Eight of these hold a thin ABS drum cover down on a steel base plate, so 1,600 are needed a year.
- The cover's wall is 3 mm thick and may not show a screw. Its inside radius is 267.5 mm where the part sits.
- An M4 × 20 screw comes up through the 12 mm base plate, at a radius of 256 mm.
- The part stands on the plate's top face.
- A foam seal pushes the cover up with about 60 N in all.
- The cover comes off for service, so the thread must stand repeated use.

The screw reaches 8 mm above the base plate, so a 10 mm block holds an M4 insert 8 mm long. The insert is melted into its hole, and takes repeated screwing better than a thread cut in plastic. The hole is 5.6 mm wide, to suit the usual M4 insert: one of 5 mm would be 0.6 mm too tight, and would squeeze plastic out onto the face that stands on the plate.

The block is ABS like the cover, so that the two bond well, and is milled from sheet: a laser would melt and char ABS this thick, and drive hydrogen cyanide out of it. Its outer face is cut to a radius of 267.5 mm and lies against the wall over a width of 30 mm: some 300 mm² of glue for a share of 8 N. Inward it reaches 10 mm past the screw's axis, which leaves 7.2 mm of plastic beside the 5.6 mm hole on that side.

The part in CadQuery (millimetres):

```python
"""Cover block. Set in a jig from the cover's outside, and bonded with methacrylate; takes a heat-set insert.
The origin is on the screw's axis, at the base plate's top face; x points outward to the cover's wall"""

import math
import cadquery as cq

CASTER_H = 139
CHASSIS_T = 12
FLOOR = CASTER_H + CHASSIS_T  # top of the chassis
DRUM_R, DRUM_Z, DRUM_DRAFT, COVER_WALL = 271, 135, 1, 3
BLOCK_R = 256
BLOCK_W = 30
BLOCK_T = 10


def drum_radius(z):
    return DRUM_R - (z - DRUM_Z) * math.tan(math.radians(DRUM_DRAFT))


def block_blank():
    r = round(drum_radius(FLOOR + BLOCK_T) - COVER_WALL - 0.05, 1)
    corner_x = math.sqrt(r**2 - (BLOCK_W / 2) ** 2) - BLOCK_R
    return (
        cq.Workplane("XY")
        .moveTo(-10, -BLOCK_W / 2)
        .lineTo(corner_x, -BLOCK_W / 2)
        .threePointArc((r - BLOCK_R, 0), (corner_x, BLOCK_W / 2))
        .lineTo(-10, BLOCK_W / 2)
        .close()
    )


block = (
    block_blank()
    .extrude(BLOCK_T)
    .faces(">Z")
    .workplane(origin=(0, 0, 0))
    .hole(2 * 2.8)  # for the usual M4 heat-set insert
)

result = block
```
